A driverless vehicle carries its registration at both ends. The plate also hides the opening for the tow hook, so staff take it off at the roadside.

Measured from the plate's centre:
- The authority prescribes a field of 440 x 140 mm.
- Four M6 screws with 10.5 mm heads, 100 mm to each side and 50 mm up and down.
- Behind the middle is a flat support 220 mm wide. Beyond it, out to about 200 mm from the centre, the bumper's skin lies 1.2 mm further back.
- Nothing in front.
- Rain, salt, brush washing, and bare hands.
- 400 a year.

The outline is prescribed; thickness, corners and holes are mine to choose. Steel would rust at the holes after a few removals, so I take 5052-H32 aluminium and laser-cut it.

At 1.21 mm thick it weighs about 200 g. It needn't be stiffer: the middle lies on its support, and if a wash brush pushes an end in, the skin stops it after 1.2 mm.

The corners have a radius of 8 mm, because people handle it. That doesn't blunt the edges, which come square and sharp from the laser and could cut bare hands. So after cutting they are deburred and broken by 0.3 mm on both faces, all round and at the holes; 0.61 mm of the thickness stays upright between, and the outline keeps its 440 x 140 mm. The four holes are 7 mm, which gives the M6 screws 1 mm of play to find their threads, while the 10.5 mm heads still cover them.

The part in CadQuery (millimetres):

```python
"""Number plate. x runs across and y up from the road, so the plate's centre is at x = 0, y = 325; its back lies on z = 0."""

import cadquery as cq

PLATE, PLATE_Z, PLATE_T = (440, 140), 325, 1.21
PLATE_SCREWS = [(x, PLATE_Z + z) for x in (100, -100) for z in (50, -50)]

plate = (
    cq.Workplane("XY", origin=(0, PLATE_Z, 0))
    .box(*PLATE, PLATE_T, centered=(True, True, False))
    .edges("|Z")
    .fillet(8)
    .faces(">Z")
    .workplane(origin=(0, 0, 0))
    .pushPoints(PLATE_SCREWS)
    .hole(7)
)
plate = plate.faces("|Z").edges().chamfer(0.3)  # on both faces, all round and at the holes, for bare hands

result = plate
```
